The side plate that carries a robot's track drive is made about 2 mm shorter than the welded bay it drops into, and this part fills what is left between its rear flange and the 5 mm bulkhead behind. Three M8 bolts, 140 mm apart in an upright row, pull flange and bulkhead together; the flange is flat from 22 mm on one side of that row to 43 mm on the other. The part goes in from above once the plate stands in place, before the bolts, in a closed bay that may see condensate, and 40 are needed a year.

Without a filler the bolts would pull the bulkhead or the flange 2 mm out of line, and the shafts with it. A flat strip of sheet cures that, and since welded bays differ, its thickness can be picked to suit the gap; 2 mm is the nominal one.

It is laser cut from stainless steel and left bare. Paint would add to the thickness and creep under the bolts, and plain steel would rust in the condensate.

At 40 mm wide it reaches 20 mm to each side of the bolts, inside the flange's flat, and it runs 30 mm past the end bolts, 340 mm in all. The holes are 11 mm, so the strip may hang 1.5 mm off in any direction and the M8 bolts still pass.

CAD program (FreeCAD, mm):

```python
"""Drive shim."""

import FreeCAD as App
import Part
from FreeCAD import Vector

X = Vector(1, 0, 0)
CLEAR = {4: 4.5, 5: 5.5, 6: 6.6, 8: 9, 10: 11, 12: 13.5, 14: 15.5, 16: 17.5, 20: 22}  # ISO 273 clearance holes
DRIVE_BOLT_ZS = (460, 600, 740)
DRIVE_SHIM = 2  # picked to fill the gap between drive plate and bulkhead

shim = Part.makeBox(DRIVE_SHIM, 40, DRIVE_BOLT_ZS[-1] - DRIVE_BOLT_ZS[0] + 60,
                    Vector(-DRIVE_SHIM, -20, DRIVE_BOLT_ZS[0] - 30))
corners = [e for e in shim.Edges if abs(e.BoundBox.XLength - DRIVE_SHIM) < 0.01]
shim = shim.makeFillet(4, corners)

holes = [Part.makeCylinder(CLEAR[10] / 2, DRIVE_SHIM + 2, Vector(-DRIVE_SHIM - 1, 0, z), X) for z in DRIVE_BOLT_ZS]
shim = shim.cut(holes)

result = shim
Part.show(result)
```
